The ROV's control and video cables plug in side by side on its connector box. The box's wall is only 3.2 mm aluminium 6061, so we need a seat for both plugs on it, joined watertight for good.

Datum: middle of the seat on the wall; room 90 mm in x, 60 mm in y. The plugs' axes stand at x = ±19.5, over 14 mm holes in the wall. Each plug has a spigot, 13.9 mm across and 7 mm long, under a flat 26 mm flange that seals on an 18 x 1.5 O-ring. A plate holds it down with four M4 bolts at ±13 mm from its axis both ways; they enter 5.5 mm. From inside the box a socket, M12 x 1, is screwed in until its head meets the wall; its shoulder then stands 5.5 mm above the wall and must lie 7.2 mm below the plug's flange. Water: 5 m. One a year.

Socket and plug set the height: 5.5 mm up to the socket's shoulder and 7.2 mm above it make 12.7 mm. Aluminium 6061-T6 bar can be welded to the like wall, and everything else is milling, drilling and tapping.

Each port is tapped M12 x 1 from below and bored to 14 mm for the top 7.2 mm, so the spigot has 0.2 mm to spare at its end and its flange seats first. The plug's flange is flat, so the O-ring groove is cut into the pad: 2.2 mm wide and 1.15 mm deep. Its outside is 21.7 mm, well under the 26 mm flange.

The eight bolt holes lie outside the O-rings, so they must be blind. They are tapped for 8.5 mm and drilled 10.5 mm, which leaves 2.2 mm of metal below. At 78 x 40 mm the pad has at least 6.5 mm from any bolt's axis to its edge.

The model, in build123d:

```python
"""Signal pad."""

from build123d import *

SIDES = (-1, 1)
small_cord, small_groove_w, small_groove_depth = 1.5, 2.2, 1.15
pad_w, pad_l, pad_t, pad_r = 78, 40, 12.7, 4  # signal connectors
signal_x, signal_hole, signal_ring, signal_bolt, signal_tap, signal_drill = 19.5, 14, 18, 13, 8.5, 10.5
signal_spigot = 7
signal_thread = 12
port_depth = signal_spigot + 0.2
signal_bolts = [(a * signal_bolt, b * signal_bolt) for a in SIDES for b in SIDES]


def hole_sketch(holes, plane=Plane.XY):
    with BuildSketch(plane) as sketch:
        for u, v, d in holes:
            with Locations((u, v)):
                Circle(d / 2)
    return sketch.sketch


ports = [(s * signal_x, 0) for s in SIDES]
bolts = [(x + u, v) for x, _ in ports for u, v in signal_bolts]
top = Plane.XY.offset(pad_t)
with BuildPart() as pad:
    with BuildSketch():
        RectangleRounded(pad_w, pad_l, pad_r)
        with Locations(ports):
            Circle(signal_thread / 2, mode=Mode.SUBTRACT)  # tapped M12 x 1
    extrude(amount=pad_t)
    extrude(hole_sketch([(*p, signal_hole) for p in ports], top), -port_depth, mode=Mode.SUBTRACT)
    with BuildSketch(top), Locations(ports):
        Circle((signal_ring + small_cord + small_groove_w) / 2)
        Circle((signal_ring + small_cord - small_groove_w) / 2, mode=Mode.SUBTRACT)
    extrude(amount=-small_groove_depth, mode=Mode.SUBTRACT)
    extrude(hole_sketch([(*p, 4) for p in bolts], top), -signal_tap, mode=Mode.SUBTRACT)  # blind M4
    extrude(hole_sketch([(*p, 3.3) for p in bolts], top), -signal_drill, mode=Mode.SUBTRACT)

result = pad.part
```
